- Two of these form the four walls of a junction box 220 mm square outside and 112 mm deep. Each is one half, top or bottom.
- Datum: the middle of the box's back.
- A back plate 216 mm square, with 6 mm corners, fits inside the walls.
- A lid laps 22 mm over the front edge and is 221 mm wide inside. Its M4 screws enter the left and right walls 11 mm behind that edge, 55 mm above and below the middle. Clinch nuts for them need a 5.4 mm hole.
- Two cables enter through the top and two through the bottom, at x = ±45, 48 mm from the back. Their M20 glands seat on the outside with a nut inside.
- Oil mist. 120 a year.

A closed square can't be folded in one piece, because the last bend would shut the sheet round the brake's upper tool. Split at mid-height, it becomes two U shapes with two bends each. Both halves have the same holes, so turning one over makes the other.

I use 2 mm DC01, which welds well and is stiff enough for glands. Each half is 220 mm wide, 110 mm high and 112 mm deep. The 6 mm inside bends match the back plate's corners, so the seam there has no gap.

The flat wall gets two 20.5 mm gland holes, well behind the lid's lap. Each leg gets one 5.4 mm hole for a clinch nut, since 2 mm of sheet would hold fewer than three turns of an M4 thread.

CAD program (FreeCAD, mm):

```python
"""Box half. The upper half of the wall; the box's back lies on y = 0."""

import FreeCAD as App
import Part
from FreeCAD import Vector


def both(size):
    return -size, size


def grid(xs, ys, zs):
    return [Vector(x, y, z) for x in xs for y in ys for z in zs]


DOWN = Vector(0, 0, -1)
RIGHT = Vector(1, 0, 0)
CLINCH_HOLE = 5.4
SHEET, LAP_PLAY = 2, 0.5  # boxes and covers; a lid or door laps with this play on each side
DOOR_SCREW_IN = 11
GLAND_HOLE = 20.5
BOX_W = 225
BOX_H = 220
BOX_D = 112
BOX_R = 6
BOX_GLAND_X = 45
BOX_GLAND_Y = -48
BOX_SCREW_Z = 55
BOX_SHELL_W = BOX_W - 2 * SHEET - 2 * LAP_PLAY


def holes(shape, d, points, way, depth):
    return shape.cut([Part.makeCylinder(d / 2, depth, p, way) for p in points])


def rounded_block(w, length, h, r):
    """A block on z = 0, from y = 0 to the front, with its two long top edges rounded."""
    block = Part.makeBox(w, length, h, Vector(-w / 2, -length, 0))
    edges = [
        e for e in block.Edges
        if abs(abs(e.CenterOfMass.x) - w / 2) < 1e-4 and abs(e.CenterOfMass.z - h) < 1e-4
    ]
    return block.makeFillet(r, edges)


def channel(w, leg, length, r, t=SHEET):
    """Sheet bent to a U, w outside: its back lies on z = leg, and its two legs point down to z = 0."""
    outside = rounded_block(w, length, leg, r + t)
    inside = rounded_block(w - 2 * t, length, leg - t, r)
    return outside.cut(inside)


half = channel(BOX_SHELL_W, BOX_H / 2, BOX_D, r=BOX_R)
half = holes(half, GLAND_HOLE, grid(both(BOX_GLAND_X), [BOX_GLAND_Y], [BOX_H / 2]), DOWN, SHEET)
half = holes(half, CLINCH_HOLE, grid([-BOX_W], [DOOR_SCREW_IN - BOX_D], [BOX_SCREW_Z]), RIGHT, 2 * BOX_W)

result = half.removeSplitter()
Part.show(result)
```
